- Leads a 36 mm torch cable through the turning tool flange of a welding robot, without turning itself.
- Datum: the rear face of the aluminium housing that carries it; distances run forward.
- Housing bore: 48.00 mm. The rotating flange begins at 3.5 mm.
- Flange passage: 44 mm bore, from 3.5 to 107 mm, turning ±270° at up to 100 rpm round this piece.
- Cable swivel: a 39.8 mm head from 113 to 139 mm, with a 6 mm peg at 118 mm that reaches 21.3 mm radius. This piece must stop the head from turning; the head is held by the torch ahead of it.
- The cable enters from behind and swings as the wrist bends.
- 0 to 45 °C. 1,500 a year.

Swivel head and passage leave 2.1 mm all round for both wall and clearance. The pipe takes 40 mm inside and 43 outside: a 1.5 mm wall with 0.5 mm to the turning flange. It is made of aluminium 6061-T6, to suit the housing.

A collar 3 mm long and 48.12 mm across is pressed into the housing and ends 0.5 mm before the flange. Pipe and housing are both aluminium and expand nearly alike, so the fit holds in heat and cold.

Such a short seat can't steady the far end. The pipe therefore runs on to 127 mm, where the swivel head fills and carries it. An open slot, 6.2 mm wide, takes the peg.

The rear mouth has a 3 mm radius, since the cable bends over it. The pipe is turned from tube, bored half way from each end, and anodised against wear.

The part in OpenSCAD (millimetres):

```openscad
// Wrist pipe. Its axis is z, which runs forward; the housing's rear face lies at z = 23.

$fn = 192;
eps = 0.01;

LEAD_IN = 0.4;
EASY = 0.1;
PRESS = 0.04;  // three times this is added to the collar, over the housing's bore

NOSE_SEAL = [47, 52, 3];
PIPE_BORE = 40;
PIPE_FLARE = 3;
TILT_BOSS = 26;
PASSAGE = 44;
TORCH_SOCKET = 170;
SWIVEL_KEY_AT = 29;
SWIVEL_KEY_D = 6;

PIPE_START = TILT_BOSS - 3;
PIPE_END = 150;
COLLAR_D = NOSE_SEAL[0] + 1 + 3 * PRESS;
PIPE_D = PASSAGE - 1;

// The turned pipe, with a lead-in on each outer corner and a flared mouth at its start.
module turned_pipe() {
    collar = COLLAR_D / 2;
    pipe = PIPE_D / 2;
    bore = PIPE_BORE / 2;
    flare_steps = 24;

    rotate_extrude()
        polygon(concat(
            [
                [collar - LEAD_IN, PIPE_START],
                [collar, PIPE_START + LEAD_IN],
                [collar, TILT_BOSS - LEAD_IN],
                [collar - LEAD_IN, TILT_BOSS],
                [pipe, TILT_BOSS],
                [pipe, PIPE_END - LEAD_IN],
                [pipe - LEAD_IN, PIPE_END],
                [bore + LEAD_IN, PIPE_END],
                [bore, PIPE_END - LEAD_IN]
            ],
            [for (k = [0 : flare_steps])
                let (angle = 180 + 90 * k / flare_steps)
                [bore + PIPE_FLARE + PIPE_FLARE * cos(angle),
                 PIPE_START + PIPE_FLARE + PIPE_FLARE * sin(angle)]]
        ));
}

// For a swivel's key, open to the pipe's end.
module key_slot(end, key, d) {
    floor_x = PIPE_BORE / 2 - 1;

    translate([floor_x, 0, 0])
        rotate([90, 0, 90])
            linear_extrude(height = d / 2 - floor_x + eps)
                hull()
                    for (z = [key - 2, end + 2])
                        translate([0, z])
                            circle(r = SWIVEL_KEY_D / 2 + EASY);
}

difference() {
    turned_pipe();
    key_slot(PIPE_END, TORCH_SOCKET - SWIVEL_KEY_AT, PIPE_D);
}
```
